We need a toothed wheel that drives an HTD 5M belt, 12 mm wide, from a servo motor's shaft. It has 17 teeth.

Distances are from the motor's mounting face:
- Shaft: 14 h6, tip at 30 mm. Its key is 5 mm wide, stands 2 mm proud of the shaft and runs from 5 to 30 mm.
- Belt: middle at 20.75 mm. Its teeth are 3.05 wide and 2.06 high; its pitch line runs 0.57 mm outside the wheel.
- Two side discs, bore 21.1 and 1.2 mm thick, keep the belt on. They must stay on the wheel for good.

Peak torque is 3.8 N m, reversing, at up to 5,000 rpm. The wheel must not creep along the shaft, in transport or in use, and customers must be able to take it off. Yearly number: 50,000.

A toothed bar can be drawn in long lengths, so no teeth are cut one by one: I saw 6061 bar, turn the ends, broach the keyway and tap.

The outside is 85/π - 1.14 = 25.92 mm. Round grooves of 1.63 mm radius, 2.15 mm deep, clear the belt's teeth. The toothed face is 14.5 mm wide, which leaves the belt 1.25 mm a side.

A neck of 21 mm at each end takes a side disc. It lies just below the groove floors at 21.6 mm, so the disc sits flat on the tooth ends. The neck's last 0.6 mm is swaged out to 21.8 mm over the disc, except for 40° each side of the keyway, where the neck's wall is only 0.9 mm.

At peak the key presses with 475 N on about 18 x 1.7 mm, or 16 MPa. Two M3 set screws stop creep. They sit in one tooth groove, square to the key, and end 0.8 mm below its floor, clear of the belt.

The model, in CadQuery:

```python
"""Pulley. z = 0 is its end toward the motor, 11.7 mm from the mounting face; z runs toward the shaft's tip."""

import math
import cadquery as cq

SHAFT_D = 14
KEY_W = 5
PULLEY_TEETH, BELT_PITCH, PITCH_LINE = 17, 5, 0.57
TOOTH_DEPTH, GROOVE_R, TIP_R = 2.15, 1.63, 0.5  # clears the belt's tooth, 3.05 wide and 2.06 high
PULLEY_FACE = 14.5
RIM_T = 1.2
NECK_D = 21
BEAD_D = 21.8
BEAD_H = 0.6
BEAD_GAP = 40  # degrees to each side of the keyway in which the neck is not swaged
PULLEY_PLAY, HUB_KEYWAY, KEY_PLAY = 0.02, 2.3, 0.03
SET_SCREW_D = 3
SET_SCREW_PITCH = 7.5
SET_SCREW_TURN = 90
PULLEY_PITCH_D = PULLEY_TEETH * BELT_PITCH / math.pi
PULLEY_D = PULLEY_PITCH_D - 2 * PITCH_LINE
NECK_L = RIM_T + BEAD_H
PULLEY_L = PULLEY_FACE + 2 * NECK_L


def polar(radius, degrees):
    return radius * math.cos(math.radians(degrees)), radius * math.sin(math.radians(degrees))


SET_SCREWS = [(PULLEY_L + side * SET_SCREW_PITCH) / 2 for side in (-1, 1)]


def half_section(*corners):
    """Half the section of a round piece, from its (radius, z) corners."""
    return cq.Workplane("XZ").polyline(corners).close()


def toothed_rim():
    grooves = (
        cq.Workplane("XY", origin=(0, 0, NECK_L))
        .polarArray(PULLEY_D / 2 - TOOTH_DEPTH + GROOVE_R, SET_SCREW_TURN, 360, PULLEY_TEETH)
        .circle(GROOVE_R)
        .extrude(PULLEY_FACE)
    )
    return (
        cq.Workplane("XY", origin=(0, 0, NECK_L))
        .circle(PULLEY_D / 2)
        .extrude(PULLEY_FACE)
        .cut(grooves)
        .edges("|Z")
        .filter(lambda e: math.hypot(e.Center().x, e.Center().y) > PULLEY_D / 2 - 1e-3)
        .fillet(TIP_R)
    )


def bead(z):
    return (
        cq.Workplane("XY", origin=(0, 0, z))
        .lineTo(*polar(BEAD_D / 2, BEAD_GAP))
        .threePointArc((-BEAD_D / 2, 0), polar(BEAD_D / 2, -BEAD_GAP))
        .close()
        .extrude(BEAD_H)
    )


bore = (SHAFT_D + PULLEY_PLAY) / 2

shaft_hole = half_section(
    (0, 0),
    (bore + 0.3, 0),
    (bore, 0.3),
    (bore, PULLEY_L - 0.3),
    (bore + 0.3, PULLEY_L),
    (0, PULLEY_L),
).revolve(360, (0, 0, 0), (0, 1, 0))

keyway = cq.Workplane("XY").box(
    SHAFT_D / 2 + HUB_KEYWAY, KEY_W + KEY_PLAY, 3 * PULLEY_L, centered=(False, True, True)
)

set_screw_holes = (
    cq.Workplane(cq.Plane((0, 0, 0), (0, 0, 1), (*polar(1, SET_SCREW_TURN), 0)))
    .pushPoints([(z, 0) for z in SET_SCREWS])
    .circle(SET_SCREW_D / 2)
    .extrude(PULLEY_D)
)

result = (
    toothed_rim()
    .union(cq.Workplane("XY").circle(NECK_D / 2).extrude(PULLEY_L))
    .union(bead(0))
    .union(bead(PULLEY_L - BEAD_H))
    .cut(shaft_hole)
    .cut(keyway)
    .cut(set_screw_holes)
)
```
